- One of two side plates of a rope winch, 120 a year. Datum: the drum's axis; x forward, z up, in mm.
- Bearings 42 x 12 for the drum at (0, 0) and a second shaft at (114, 0), fitted from the drum's side.
- Load cell from the other side: nose 24 across at (37, -110), with a rope pulley on its end, and four M5 screws on a 42 circle.
- A 6 dowel at (-15, -129), pressed in from the drum's side, keeps the rope on that pulley.
- Three tie rods with 14 spigots at (-33, -116), (162, 70) and (164, -88).
- Belt idler on an M8 bolt at (93, -53), adjustable 13 down and 2 up.
- Optical pickup: M3 at (±13, -66), drum side.
- Floor at z = -139, with M6 screws from below at x = 0 and 119.
- Box walls at x = -83 and 193, lid at z = 92; the tip of a lid screw comes down over the plate to (174, 85).
- Rope pull up to 2,100 N, which puts about 2.8 kN on the drum's bearing.

This plate sets the distance between two belt-coupled shafts, so both bearing seats are bored from the same face in one setting. Each is 12 mm deep with a 36 mm hole behind it. In 15.9 mm plate that leaves a 3.9 mm shoulder to hold the bearing. At 2.8 kN the seat sees 2,800 / (42 × 12) = 5.6 MPa, little for 6061.

The same thickness lets the plate stand on its own edge, with M6 threads drilled up into it, so no separate feet are needed.

Outline, windows, slot and the load cell's hole are cut by laser. The bearing seats are then bored, and the holes for the three spigots and the dowel drilled and reamed in the same setting: in this thickness a laser's cut is too rough and tapered to line up the two plates' bearings or to grip a dowel. The threads are drilled and tapped. Seven round windows take out weight where nothing is mounted, and one of them can pass the pickup's lead. The load cell's nose goes through a 26 mm hole, 1 mm clear all round, so that it touches nothing and reads true. The idler's bolt sits in a 9 mm slot with 15 mm of travel.

CAD program (CadQuery, mm):

```python
"""Inner plate. Drawn flat, with x forward and y up; the drum's axis, the brief's datum, is at (-322, 200). z = 0 is the load cell's side, and z = SIDE_T the drum's."""

from math import cos, radians, sin, tan
import cadquery as cq

TUBE = 34.925
PITCH = {3: 0.5, 4: 0.7, 5: 0.8, 6: 1, 8: 1.25, 10: 1.5, 14: 2}
TAP_DRILL = {3: 2.5, 4: 3.3, 5: 4.2, 6: 5, 8: 6.8, 10: 8.5}
CLEAR = {3: 3.4, 4: 4.5, 5: 5.5, 6: 6.6, 8: 9, 10: 10.5}
BASE_Z = 40
TOP = BASE_Z + TUBE / 2
CROSS_H = 25.4
CROSS_Z = TOP - CROSS_H / 2


def polar(origin, angle, length):
    return origin[0] + length * cos(radians(angle)), origin[1] + length * sin(radians(angle))


LEAD_IN = 0.5
SEAT_GRIP = 0.02
PULLEY_PITCH_D = 90
KEEPER_R = 55
GUIDE_PULLEY = (682, CROSS_Z + PULLEY_PITCH_D / 2)
TRAY_T = 3.42
FLOOR = TOP + TRAY_T
WINCH_BEARING = (20, 42, 12)  # 6004: bore, outside, width
DRUM_AT = (-322, 200)
CELL_AT = (-285, GUIDE_PULLEY[1])  # the rope leaves this pulley for the drum's rear side, so that it is bent the same way throughout
LOW_STAGE = (8, 20, 60, 114, 30, 2.6)
IDLER_AT = (-229, 147)
IDLER_SLOT = (-13, 2)
LAY_AT = polar(DRUM_AT, 0, LOW_STAGE[3])
SIDE_T = 15.875
SIDE_OUTLINE = [(-399, FLOOR), (-136, FLOOR), (-136, 284, 3), (-245, 284, 10), (-275, 252, 20), (-360, 252, 25), (-399, 205, 25)]
SIDE_WINDOWS, SHOULDER_D = [((-367, 135), 36), ((-268, 150), 36), ((-326, 104), 16), ((-174, 156), 42), ((-262, 208), 34), ((-212, 254), 38), ((-212, 102), 28)], 36
TIE_RODS = [(-355, 84), (-160, 270), (-158, 112)]
TIE_SPIGOT = (14, 15)
SIDE_SCREW_X = (-322, -203)
PICKUP_R, PICKUP_SCREW = 66, 13
CELL_HOLE = 26
CELL_SCREW_R = 21
CELL_KEEPER_ANGLE = 200
SIDES = (-1, 1)


def flat_piece(outline, t, holes=()):
    """A plate through (x, y) or (x, y, corner radius), with round holes, each ((x, y), diameter)."""
    plate = cq.Workplane("XY").polyline([p[:2] for p in outline]).close().extrude(t)
    for x, y, *radius in outline:
        if radius:
            plate = plate.edges(cq.selectors.NearestToPointSelector((x, y, t / 2))).fillet(radius[0])
    for at, d in holes:
        plate = plate.moveTo(*at).circle(d / 2).cutBlind(t)
    return plate


def turned(profile):
    """A body of revolution about z through (diameter, z)."""
    return cq.Workplane("XZ").polyline([(d / 2, z) for d, z in profile]).close().revolve(360, (0, 0, 0), (0, 1, 0))


def drilled_depth(size, depth):
    return depth + 1.6 * PITCH[size] + 0.2 * size


def thread_hole(size, depth):
    """A blind tapped hole from z = 0 down, with its drill's point."""
    core, tip = TAP_DRILL[size], drilled_depth(size, depth)
    return turned([(0, 0), (size, 0), (size, -depth), (core, -depth), (core, core / 2 * tan(radians(20)) - tip), (0, -tip)])


def placed(cutter, workplane, points):
    """Copies of a cutter at points of a workplane."""
    return workplane.pushPoints(points).eachpoint(lambda loc: cutter.val().moved(loc), True)


CELL_SCREWS = [polar(CELL_AT, a, CELL_SCREW_R) for a in (45, 135, 225, 315)]
PICKUP_SCREWS = [(DRUM_AT[0] + s * PICKUP_SCREW, DRUM_AT[1] - PICKUP_R) for s in SIDES]
CELL_KEEPER = polar(CELL_AT, CELL_KEEPER_ANGLE, KEEPER_R)
SIDE_THREAD, PICKUP_THREAD = 15, 8.5

holes = SIDE_WINDOWS + [(CELL_AT, CELL_HOLE), (DRUM_AT, SHOULDER_D), (LAY_AT, SHOULDER_D)]
holes += [(p, TIE_SPIGOT[0]) for p in TIE_RODS]
holes += [(CELL_KEEPER, 6)] + [(p, 5) for p in CELL_SCREWS]
plate = flat_piece(SIDE_OUTLINE, SIDE_T, holes)

# bearing seats, from the drum's side
seat, depth = WINCH_BEARING[1] - SEAT_GRIP, WINCH_BEARING[2]
cutter = turned([(0, 0), (seat + 2 * LEAD_IN, 0), (seat, -LEAD_IN), (seat, -depth), (0, -depth)])
drum_side = cq.Workplane("XY", origin=(0, 0, SIDE_T))
plate = plate.cut(placed(cutter, drum_side, [DRUM_AT, LAY_AT]))

# tapped holes in the lower edge and for the pickup
lower_edge = cq.Workplane("XZ", origin=(0, FLOOR, SIDE_T / 2))
plate = plate.cut(placed(thread_hole(6, SIDE_THREAD), lower_edge, [(x, 0) for x in SIDE_SCREW_X]))
plate = plate.cut(placed(thread_hole(3, PICKUP_THREAD), drum_side, PICKUP_SCREWS))

# idler slot
idler_slot = (
    cq.Workplane("XY")
    .center(IDLER_AT[0], IDLER_AT[1] + sum(IDLER_SLOT) / 2)
    .slot2D(IDLER_SLOT[1] - IDLER_SLOT[0] + CLEAR[8], CLEAR[8], 90)
    .extrude(SIDE_T)
)
result = plate.cut(idler_slot)
```
